- Upper end of a gripper's drive shaft: takes torque from a sleeve and must slide 1 mm each way.
- Datum: upper face of the shaft's bearing; positions in mm, downward positive.
- Sleeve: hardened internal spline, 20 teeth, module 0.6, 20 degrees, from -39 to its mouth at -14. The motor's shaft ends at -40.
- Bearing 15 x 24 x 5 at 0 to 5, in which the shaft also slides.
- Lip seal for a 15 mm shaft at 7 to 12.
- A stainless tube, 15 x 13 mm, starts at 15.
- Torque 7.7 N m, reversing. Greased above the seal, wet below.
- Quantity: 300 a year.

Sliding under torque wears soft teeth, while a thin tube is best joined by welding. 16MnCr5 serves both: the teeth are case-hardened, and a neck separates them from the weld.

The spline runs from -37 to -13, leaving 3 mm to the motor's shaft for the float. If half the teeth bear, the flanks see about 6 MPa. Play is held to 0.02 mm by lapping the teeth into their sleeve.

The neck, 10 mm across and 10 mm long, lies below the 10.5 mm tooth roots, so the hob can run out. At 7.7 N m it sees 39 MPa. Both its corners have 1 mm radii.

A 14.99 mm journal follows, from -3 to 15, loose enough to slide in the bearing and long enough for the seal. The weld lies 3 mm beyond the seal. A 12.9 mm plug, 12 mm long, centres the tube. The blank is turned before hobbing.

Beyond the seal, 3 mm of the journal lies in the wet. Bare 16MnCr5 would rust there, and the float would draw the rust under the lip. So the journal is ground to 14.94 mm and, after welding and straightening, chemically nickel-plated 0.025 mm thick, back to 14.99 mm, weld included and teeth masked. A nickel strike comes first, so that the plating also holds on the stainless steel.

On assembly, the seal's lip climbs the journal's upper edge. A chamfer of 0.36 mm, all that `steps` in the model cuts on the 0.9 mm step from the teeth, would start at 14.27 mm across and could catch the lip; handbooks ask for about 2 mm on the diameter. The chamfer is therefore cut into the neck's end face, 1 mm deep at 30 degrees to the axis, and starts at 12.99 mm. It is 1.73 mm long and ends 1.27 mm above the bearing, so the 1 mm float never takes it inside.

The model, in CadQuery:

```python
"""Spline end. Its neck lets the hob run out, and keeps the hard teeth away from the weld.
Z points down, and the datum, the upper face of the bearing, lies at z = 310."""

from math import acos, cos, degrees, pi, radians, sin, tan
import cadquery as cq

SEAT = 0.01  # a journal over its bearing's bore, k5, and a housing under its outer ring, K7; also the play of a ring that floats
LEAD_IN = 0.5


def polar(radius, angle):
    return radius * cos(radians(angle)), radius * sin(radians(angle))


PIVOT_BLOCK_END = 322
NOSE_BEARING_BORE = 15
SPLINE_MODULE, SPLINE_TEETH, SPLINE_PLAY = 0.6, 20, 0.02  # hardened, and lapped into its sleeve
SPLINE_Z, SPLINE_NECK_D, SPLINE_NECK_END = (273, 297), 10, 307
SPLINE_NECK_ROUND = 1
LIP_LEAD_IN, LIP_ANGLE = 1, 30  # the chamfer that the seal's lip climbs: its depth, and its degrees to the axis
SHAFT_TUBE_D, SHAFT_TUBE_WALL = 15, 1
SHAFT_PLUG_D, SHAFT_PLUG = SHAFT_TUBE_D - 2 * SHAFT_TUBE_WALL - 0.1, 12
SHAFT_TUBE_START = PIVOT_BLOCK_END + 3


def involute(angle):
    return tan(angle) - angle


def spur_teeth(workplane, module, teeth, thinned, addendum=1):
    """Draws the outline of a 20 degree spur gear or spline, with a tooth on +X."""
    pitch = module * teeth / 2
    base, root, tip = pitch * cos(radians(20)), pitch - 1.25 * module, pitch + addendum * module
    low = max(base, root)
    radii = [low + (tip - low) * (k / 4) ** 1.5 for k in range(5)]
    half = [degrees((pi * module / 2 - thinned) / 2 / pitch + involute(radians(20)) - involute(acos(base / r))) for r in radii]
    outline = workplane.moveTo(*polar(root, -half[0]))
    for middle in (360 * k / teeth for k in range(teeth)):
        rising = [polar(r, middle - a) for r, a in zip(radii, half)]
        falling = [polar(r, middle + a) for r, a in zip(radii, half)][::-1]
        outline = (
            outline.lineTo(*rising[0])
            .spline(rising[1:], includeCurrent=True)
            .threePointArc(polar(tip, middle), falling[0])
            .spline(falling[1:], includeCurrent=True)
            .lineTo(*polar(root, middle + half[0]))
            .threePointArc(polar(root, middle + 180 / teeth), polar(root, middle + 360 / teeth - half[0]))
        )
    return outline.close()


def spline_end_blank():
    shoulder, end = SHAFT_TUBE_START, SHAFT_TUBE_START + SHAFT_PLUG
    journal = (NOSE_BEARING_BORE - SEAT) / 2  # the journal is drawn over its nickel, 0.025 thick
    tip, neck, plug = SPLINE_MODULE * (SPLINE_TEETH + 2) / 2, SPLINE_NECK_D / 2, SHAFT_PLUG_D / 2
    edge = min(LEAD_IN, 0.4 * (journal - plug))
    r = SPLINE_NECK_ROUND
    return (
        cq.Workplane("XZ")
        .moveTo(0, SPLINE_Z[0])
        .lineTo(tip - LEAD_IN, SPLINE_Z[0])
        .lineTo(tip, SPLINE_Z[0] + LEAD_IN)
        .lineTo(tip, SPLINE_Z[1])
        .lineTo(neck + r, SPLINE_Z[1])
        .tangentArcPoint((neck, SPLINE_Z[1] + r), relative=False)
        .lineTo(neck, SPLINE_NECK_END - r)
        .tangentArcPoint((neck + r, SPLINE_NECK_END), relative=False)
        .lineTo(journal - LIP_LEAD_IN, SPLINE_NECK_END)
        .lineTo(journal, SPLINE_NECK_END + LIP_LEAD_IN / tan(radians(LIP_ANGLE)))
        .lineTo(journal, shoulder - edge)
        .lineTo(journal - edge, shoulder)
        .lineTo(plug, shoulder)
        .lineTo(plug, end - LEAD_IN)
        .lineTo(plug - LEAD_IN, end)
        .lineTo(0, end)
        .close()
        .revolve(360, (0, 0), (0, 1))
    )


start, stop = SPLINE_Z
around = cq.Workplane("XY", origin=(0, 0, start)).circle(SHAFT_TUBE_D / 2)
gaps = spur_teeth(around, SPLINE_MODULE, SPLINE_TEETH, SPLINE_PLAY).extrude(stop + 1 - start)

result = spline_end_blank().cut(gaps)
```
